On the right side of a drone's battery, thick supply leads run across bare copper busbars. They must never touch them, even if a lead's sleeve chafes through. The pack reaches 25.2 V when full.

The eighteen cells stand in two rows of nine at 22 pitch. The rows are 19.9 apart and the second is shifted by 11. Take the centre of the first cell in the first row as datum, with a across toward the second row and b along the rows. The busbars are 0.2 thick and reach 5 beyond the cell centres.

Two supply leads, 3.5 thick, are soldered to the busbars at (a, b) = (11.6, 11) and (16.6, 176). Two balancing leads, 1 thick, are soldered at (2, 60.5) and (6, 126.5). All four must be soldered from outside. Above the busbars there is about 7 mm of height, leads included, and the pack vibrates in flight. 250 a year.

A film leaves nearly all the height to the leads. I use self-adhesive PET, 0.25 mm thick. At 25 V the voltage is no test for it; the thickness is there against chafing.

One sheet covers all the busbars on this side, so no edge lies between two of them for a lead to catch. Its outline follows the two staggered rows and reaches 7 mm beyond the cell centres, 2 mm past the copper. That makes it about 34 x 201 mm, with round corners that do not lift easily.

Four holes leave the solder points open: 9 mm for the supply leads, which need room for a large iron tip, and 5 mm for the balancing leads. The film can therefore go on before soldering.

The film alone would not meet the brief: after soldering, the holes still bare copper and solder, 9 and 5 mm wide. The supply lead from (11.6, 11) runs past the other three, and if it chafes through at the other supply joint, it shorts the whole pack. Before the pack is closed, each joint therefore gets a patch of glass-cloth insulating tape, pressed down round its lead: 22 x 22 mm on the supply leads, 13 x 13 mm on the balancing leads. That leaves about 3 mm of tape on the film all round. The patches are cut from the roll and go on after soldering, so the model below has only the film, with its holes open.

The laser cuts outline and holes together. At 250 a year a cutting die would bring nothing.

The part in build123d (millimetres):

```python
"""Right insulator, seen from outside; its adhesive face is at z = 0.
The brief's datum lies at x = -40.4, y = 390; a runs toward -x and b toward -y.
Once its lead is soldered, each hole is covered with a patch of glass-cloth tape."""

from build123d import *

CELL_PITCH = 22
CELL_ROW = 19.9
CELL_X = -40.4
CELL_Z = 390
CELLS_IN_PARALLEL = 3
CELLS_IN_SERIES = 6
CELLS = [(CELL_X - k % 2 * CELL_ROW, CELL_Z - k * CELL_PITCH / 2) for k in range(CELLS_IN_PARALLEL * CELLS_IN_SERIES)]
FILM_THICK, FILM_EDGE, TAP_HOLE, LEAD_HOLE = 0.25, 7, 5, 9  # insulators over the busbars: their reach beyond the cells' centres, and holes for the soldered leads
BUSBARS = [(0, 1), (2, 1), (4, 1), (1, -1), (3, -1)]  # first group of cells, side
POLES = [(-52, CELLS[1][1]), (-57, CELLS[-2][1])]  # where the main leads are soldered to the end busbars


def tap_point(first):
    """Where the balancer's lead is soldered to a busbar."""
    return CELL_X - 2 * first, (CELLS[first * CELLS_IN_PARALLEL][1] + CELLS[(first + 2) * CELLS_IN_PARALLEL - 1][1]) / 2


side = -1

with BuildPart() as film:
    with BuildSketch():
        Polygon(CELLS[0], CELLS[1], CELLS[-1], CELLS[-2], align=None)
        offset(amount=FILM_EDGE)
        with Locations(*(tap_point(first) for first, at in BUSBARS if at == side)):
            Circle(TAP_HOLE / 2, mode=Mode.SUBTRACT)
        if side < 0:
            with Locations(*POLES):
                Circle(LEAD_HOLE / 2, mode=Mode.SUBTRACT)
    extrude(amount=FILM_THICK)

result = film.part
```
